In a toy car's gearbox, this gear takes one step of the reduction, about 2.7 to 1, while spinning freely on a fixed 2 mm steel pin. A second shaft lies parallel, 12 mm away.

Two of these gears share each pin, between stops 12.6 mm apart. From that second shaft a 13-tooth pinion drives the gear, and the gear drives a 35-tooth wheel back on it. The gear nearest the motor is driven instead by a 33-tooth idler at 16.85 mm. All teeth are module 0.5 with a 20° pressure angle.

Neighbours on the second shaft are offset by 3.1 mm along it. The tooth force on the driving side is 12 N at motor stall, and up to a fifth more on a full battery, over 2.9 mm of shared face. End faces rub on their neighbours. Grease, room temperature, 40,000 a year.

Centres of 12 mm at module 0.5 leave room for 48 teeth. Against partners of 13 and 35, this gear gets 35 and 13, a step of 2.69.

It is one acetal moulding, which runs well on a greased steel pin. At 6 mm long, two gears leave 0.6 mm of total play between the stops. The large wheel is 2.5 mm wide and the pinion 3.5 mm, so the 3.1 mm offset still gives full mesh.

Thirteen standard teeth would be undercut. The pinion is therefore shifted by +0.3 module and the wheel by −0.3, which keeps the centres at 12 mm. Roots are rounded. The 12 N gives about 12 / (2.9 x 0.5 x 0.34) = 24 MPa in the pinion's teeth, and the 14.4 N of a full battery 29 MPa, against some 65 for acetal.

The bore is 2.1 mm. With end play, the gate's stub could touch the overlapping wheel on the other shaft, so it sits in a pocket 0.6 mm deep in the wheel's web.

CAD program (CadQuery, mm):

```python
"""Stepped gear."""

from math import acos, cos, degrees, pi, radians, sin, tan
import cadquery as cq

PIN_BORE = 2.1
MODULE, PRESSURE_ANGLE, DEDENDUM, ROOT_FILLET, BACKLASH, SHIFT = 0.5, 20, 1.35, 0.15, 0.1, 0.3
WHEEL_TEETH, PINION_TEETH = 35, 13
TOOTH_FORMS = {  # profile shift and addendum in modules, and the backlash that comes off the tooth
    WHEEL_TEETH: (-SHIFT, 1.1, BACKLASH), PINION_TEETH: (SHIFT, 1.1, 0)}
GEAR_FACE = 2.5
GEAR_L = 6
GATE_SINK = 0.6
PIN_POCKET_D = 2.6
WEB_GATE_X = 5


def polar(r, angle):
    return r * cos(radians(angle)), r * sin(radians(angle))


def gear_outline(teeth, z=0.0):
    """Involute teeth with rounded roots, the first one on +X."""
    shift, addendum, thinning = TOOTH_FORMS[teeth]
    pitch_r = MODULE * teeth / 2
    base_r = pitch_r * cos(radians(PRESSURE_ANGLE))
    tip_r, root_r = pitch_r + (shift + addendum) * MODULE, pitch_r + (shift - DEDENDUM) * MODULE
    thickness = MODULE * (pi / 2 + 2 * shift * tan(radians(PRESSURE_ANGLE))) - thinning

    def involute(r):
        roll = acos(min(base_r / r, 1))
        return tan(roll) - roll

    def half_tooth(r):
        return degrees(thickness / 2 / pitch_r + involute(pitch_r) - involute(r))

    mid_r = (base_r + tip_r) / 2
    base, mid, tip = [half_tooth(r) for r in (base_r, mid_r, tip_r)]
    foot = base + degrees(ROOT_FILLET / (root_r + ROOT_FILLET))
    pitch = 360 / teeth

    outline = cq.Workplane("XY").workplane(offset=z).moveTo(*polar(root_r, -foot))
    for k in range(teeth):
        a = k * pitch
        outline = (
            outline
            .radiusArc(polar(root_r + ROOT_FILLET, a - base), ROOT_FILLET)
            .lineTo(*polar(base_r, a - base))
            .threePointArc(polar(mid_r, a - mid), polar(tip_r, a - tip))
            .threePointArc(polar(tip_r, a), polar(tip_r, a + tip))
            .threePointArc(polar(mid_r, a + mid), polar(base_r, a + base))
            .lineTo(*polar(root_r + ROOT_FILLET, a + base))
            .radiusArc(polar(root_r, a + foot), ROOT_FILLET)
            .threePointArc(polar(root_r, a + pitch / 2), polar(root_r, a + pitch - foot))
        )
    return outline.close()


def gate_pocket(d):
    """Room for a gate's stub, from z = 0 up."""
    return cq.Workplane(obj=cq.Solid.makeCone(d / 2 + 0.1, d / 2, GATE_SINK))


gear = (
    gear_outline(WHEEL_TEETH).extrude(GEAR_FACE)
    .union(gear_outline(PINION_TEETH, GEAR_FACE).extrude(GEAR_L - GEAR_FACE))
    .faces("<Z").workplane(origin=(0, 0, 0))
    .cskHole(PIN_BORE, PIN_BORE + 0.6, 90)
    .cut(gate_pocket(PIN_POCKET_D).translate((WEB_GATE_X, 0, 0)))
)

result = gear
```
